The front housing of a walking-assist joint drive holds the output bearing and bolts the drive to the frame. Zero is the mounting face, minus toward the output.
- Frame seat: bore 71 H7 down to -12.5, then a lip of 63 mm bore. Four M5 threads on an 88 mm circle, at the corners. A shelf lies 38.5 mm from the axis.
- The link's stop lug circles inside the seat from -12.7 outward, no closer than 63 mm diameter.
- Crossed roller bearing, 65 mm outside, from -10 to 0, its split outer ring squeezed from behind.
- Lip seal 52 x 60 x 4, ahead of the bearing.
- Rear housing: a 65 mm spigot with an O-ring at 11.5 to 13.5, and eight M3 screws at (±33.2, ±16.5) and (±16.5, ±33.2), entering this part at 16. Its flange stands 0.2 mm clear of this part there, so that the screws squeeze the bearing. A 3 mm dowel at (25, 25).

Loads are 28 N m about the axis and 81 N m tilting. Sweat outside, grease inside. Twenty a year.

Bearing, pilot and seal share one axis, so this is a lathe part, turned from 7075-T6 bar and then squared and drilled. The strong alloy suits the pilot wall: between the 65 mm bearing bore and the 70.99 mm pilot only 3 mm is left to carry the tilting load.

The bearing rests on a shoulder of 57 mm bore at -10. The bore stays 65 mm to the rear face, so the other housing's spigot can reach in and squeeze the split ring. The pilot stops at -12.2, short of the seat's lip. Ahead of it a slimmer nose of 62.4 mm holds the seal and lets the stop lug pass outside.

The flange is 16 mm thick and 75 mm square, which clears the shelf by 1 mm. Its corners are left from the 99 mm turned diameter and take the four M5 screws. The M3 threads are 7.5 mm deep, with about 3 mm of metal to the bearing bore.

The model, in CadQuery:

```python
"""Gear housing."""

import cadquery as cq

PITCH = {2: 0.4, 2.5: 0.45, 3: 0.5, 5: 0.8, 6: 1}
CLEAR = {2: 2.2, 2.5: 2.9, 3: 3.4, 5: 5.5, 6: 6.6}
SNUG = 0.01
LEAD_IN = 0.4
DOWEL_D = 3
DOWEL_L = 8
DOWEL_OUT = 2.5
DOWEL_SEAT = DOWEL_L - DOWEL_OUT
SQUARE = 75
FLANGE_D = 99
PILOT_D, MOUNT_PCD = 71, 88
NOSE_Z = -17
GEAR_Z = 16
NOSE_D, PILOT_Z, SEAL_D, SEAL_Z, SEAL_W = 62.4, -12.2, 60, -16.5, 4
ROLLER_OD = 65
ROLLER_Z = -10
SHOULDER_D = 57
CASE_SCREWS = [(sx * x, sy * y) for x, y in ((33.2, 16.5), (16.5, 33.2)) for sx in (1, -1) for sy in (1, -1)]
CASE_DOWEL = (25, 25)
M3_THREAD = 7.5


def chamfered(corners):
    """(diameter, z) or (diameter, z, chamfer) corners as (radius, z) points."""
    points = [cq.Vector(c[0] / 2, c[1]) for c in corners]
    out = []
    for k, (corner, p) in enumerate(zip(corners, points)):
        out += [p + (points[n % len(points)] - p).normalized() * corner[2] for n in (k - 1, k + 1)] if len(corner) > 2 else [p]
    return [(p.x, p.y) for p in out]


def turned(corners):
    return cq.Workplane("XZ").polyline(chamfered(corners)).close().revolve(360, (0, 0, 0), (0, 1, 0))


def blind(d, depth, drill, extra):
    """The room of a tapped or reamed hole under z = 0, with the drilled end below it."""
    return turned([(0, 0), (d, 0), (d, -depth), (drill, -depth), (drill, -depth - extra), (0, -depth - extra - 0.3 * drill)])


def tapped(d, depth):
    return blind(d, depth, d - PITCH[d], 1.6 * PITCH[d])


def reamed(d, depth):
    return blind(d, depth, d - 0.2, 0.6)


GEAR_OUTSIDE = [(NOSE_D, NOSE_Z, 0.3), (NOSE_D, PILOT_Z), (PILOT_D - SNUG, PILOT_Z, 0.6), (PILOT_D - SNUG, 0), (FLANGE_D, 0), (FLANGE_D, GEAR_Z)]
GEAR_INSIDE = [(SEAL_D, NOSE_Z, LEAD_IN), (SEAL_D, SEAL_Z + SEAL_W), (SHOULDER_D, SEAL_Z + SEAL_W), (SHOULDER_D, ROLLER_Z), (ROLLER_OD, ROLLER_Z), (ROLLER_OD, GEAR_Z - 1.2), (ROLLER_OD + 1, GEAR_Z)]

housing = (
    turned(GEAR_OUTSIDE + GEAR_INSIDE[::-1])
    .intersect(cq.Workplane("XY").box(SQUARE, SQUARE, SQUARE))
    .copyWorkplane(cq.Workplane("XY", origin=(0, 0, GEAR_Z)))
    .polarArray(MOUNT_PCD / 2, 45, 360, 4)
    .hole(CLEAR[5])
)

screw_hole = tapped(3, M3_THREAD)
for x, y in CASE_SCREWS:
    housing = housing.cut(screw_hole.translate((x, y, GEAR_Z)))
housing = housing.cut(reamed(DOWEL_D, DOWEL_SEAT).translate((*CASE_DOWEL, GEAR_Z)))

result = housing
```
